Three indicator lamps sit on a circuit board, behind the front cover of a breaker. Bring their light to the cover's surface, each lamp to its own hole, in one piece.

Take z from the board's front face. The lamps are in a row at 4.6 mm pitch; keep the first 1.3 mm above the board free for them. The cover's wall lies from z 5.5 to z 7 and has a 2.4 mm hole straight over each lamp.

The part goes into the cover from behind, before the cover is lowered over the board. It must stay there while the cover is handled, and must not drop onto the lamps later. There is no load but its own weight and vibration, indoors at up to 40 °C. 60,000 a year.

One clear polycarbonate moulding carries all three light paths, so a single push fits them. Injection moulding gives the pegs and columns their finished faces.

Each path is a straight round column. In front, a 2.46 mm peg fills the 2.4 mm hole and ends flush with the cover. The small interference holds the guide while the cover is being handled. Behind, a 2.4 mm column ends 1.6 mm above the board.

A plate of 5 x 12.6 mm, 1.2 mm thick, joins the three and rests against the back of the cover's wall, which sets the depth of the pegs.

The push fit alone could creep loose, and the pegs are only 1.5 mm long. So a leg beside the columns reaches to 0.3 mm from the board. If the guide slips back, the leg touches first: 1.2 mm of each peg is still in its hole, and the columns stay 1.3 mm off the board.

The part in FreeCAD (millimetres):

```python
"""Light guide. Leads the three lamps' light to the cover's surface.

The board's front face, z 0 in the brief, is at z 77 here; the cover's surface is at z 84."""

import math

import FreeCAD as App
import Part
from FreeCAD import Vector

DRAFT = 0.5
DIAL_FACE = 84
LAMPS = [(-34, -33.1 - 4.6 * i) for i in range(3)]
LAMP_D = 2.4
STRIP_T = 1.5
BOARD_Z = 75.4
BOARD_T = 1.6


def box(x0, x1, y0, y1, z):
    return Part.makePolygon([
        Vector(x0, y0, z), Vector(x1, y0, z), Vector(x1, y1, z), Vector(x0, y1, z), Vector(x0, y0, z),
    ])


def block(x0, x1, y0, y1, z0, z1, taper=DRAFT):
    """A block from z0 to z1; it narrows toward z1 by the taper."""
    inset = abs(z1 - z0) * math.tan(math.radians(taper))
    wires = [box(x0, x1, y0, y1, z0), box(x0 + inset, x1 - inset, y0 + inset, y1 - inset, z1)]
    if z1 < z0:
        wires.reverse()
    return Part.makeLoft(wires, True, True)


def post(x, y, d, z0, z1):
    return Part.makeCylinder(d / 2, abs(z1 - z0), Vector(x, y, min(z0, z1)))


(x, y0), (_, y1), under = LAMPS[0], LAMPS[-1], DIAL_FACE - STRIP_T

plate = Part.makeBox(5, y0 - y1 + 3.4, 1.2, Vector(x - 3.3, y1 - 1.7, under - 1.2))
plate = plate.makeFillet(0.5, [e for e in plate.Edges if e.BoundBox.ZLength > 1])

features = [block(x - 3.3, x - 2, y1 + 3.5, y0 - 1, under - 1.2, BOARD_Z + BOARD_T + 0.3)]
for lamp in LAMPS:
    features.append(post(*lamp, LAMP_D + 0.06, under, DIAL_FACE))
    features.append(post(*lamp, LAMP_D, under - 1.2, BOARD_Z + BOARD_T + 1.6))

result = plate.multiFuse(features).removeSplitter()
Part.show(result)
```
